Balls of 40 mm queue in the 42 mm bore of a launcher's barrel. Something must hold back the front one until the feeder pushes, then let it go cleanly to the wheels.

Datum: the barrel's axis, and an M3 fixing screw at x = 0, x running forward.
- The seat is a flat, 23.9 from the axis, from x = −6 to 22.
- A slot through the wall runs from x = 17 to 40, 9 wide with 3 mm corners.
- Another M3 screw crosses the seat at x = 13; it doesn't clamp this part.
- Sleeves bored 49.25 surround the barrel from x = 8 to 31.
- The wheels first touch a ball when its centre is at x = 44 to 51. A waiting ball must stay well short of that.
- The feeder pushes gently, so holding back should take well under 1 N.
- Balls mustn't be scratched. Up to 90 pass a minute.

A bent strip does the whole job: a flat root on the seat, a leg that dips into the bore at 24 degrees, and a short upturned end. The crest between them is rounded, so it rolls over the ball without scratching.

The crest lies at about x = 32 and 17.7 from the axis, so 38.7 is left for a 40 mm ball. A ball therefore waits with its centre near x = 25. Once pushed past the crest, it is flicked forward by the closing spring, 11 mm or more before the wheels grip.

The strip is hard 301 stainless, 0.3 thick and 7 wide. It lifts a little, then meets the sleeve near its first bend and flexes mainly beyond it. I estimate 1.5 N and 240 MPa at the full lift of 1.3 mm, far below what hard strip bears. On the crest's shallow slope that asks about 0.2 N of push, plus friction, to be tested.

Both holes are 3.2. The blank is laser-cut, then formed.

CAD program (CadQuery, mm):

```python
"""Ball spring. The fixing screw, x = 0 in the brief, stands at x = 127 here; y points from the barrel's axis to the seat."""

import math
import cadquery as cq

SPRING_X, SPRING_T, SPRING_W, SPRING_SEAT, SPRING_SCREW_X = 122, 0.3, 7, 23.9, 127
SPRING_LEGS, SPRING_ANGLES, SPRING_BEND, SPRING_HOLE = (23, 16, 4), (24, 54), 2, 3.2  # its crest, at 160, lies 11 to 18 before the wheels first touch the ball
SIDE_SCREW_X = 140


def polar(r, angle, centre=(0, 0)):
    return centre[0] + r * math.cos(math.radians(angle)), centre[1] + r * math.sin(math.radians(angle))


def spring_path():
    """Corners of the ball spring's inner face, in x and y."""
    points, heading = [(SPRING_X, SPRING_SEAT)], (0, -SPRING_ANGLES[0], SPRING_ANGLES[1] - SPRING_ANGLES[0])
    for leg, a in zip(SPRING_LEGS, heading):
        points.append(polar(leg, a, points[-1]))
    return points, heading


def make_ball_spring():
    """Holds back the next ball and flicks it into the wheels; the M3 screw that doesn't clamp it passes through its second hole"""
    (a, b, c, d), heading = spring_path()
    t, r = SPRING_T, SPRING_BEND
    off = lambda p, h0, h1: polar(t / math.cos(math.radians(h1 - h0) / 2), 90 + (h0 + h1) / 2, p)
    b_off, c_off = off(b, *heading[:2]), off(c, *heading[1:])
    spring = (
        cq.Workplane("XY")
        .polyline([a, b, c, d, off(d, heading[2], heading[2]), c_off, b_off, off(a, 0, 0)])
        .close()
        .extrude(SPRING_W / 2, both=True)
    )
    for corner, radius in ((b, r), (c_off, r), (b_off, r + t), (c, r + t)):
        spring = spring.edges("|Z").edges(cq.selectors.NearestToPointSelector((*corner, 0))).fillet(radius)
    holes = (
        cq.Workplane("XZ", origin=(0, 20, 0))
        .pushPoints([(x, 0) for x in (SPRING_SCREW_X, SIDE_SCREW_X)])
        .circle(SPRING_HOLE / 2)
        .extrude(-10)
    )
    return spring.cut(holes)


result = make_ball_spring()
```
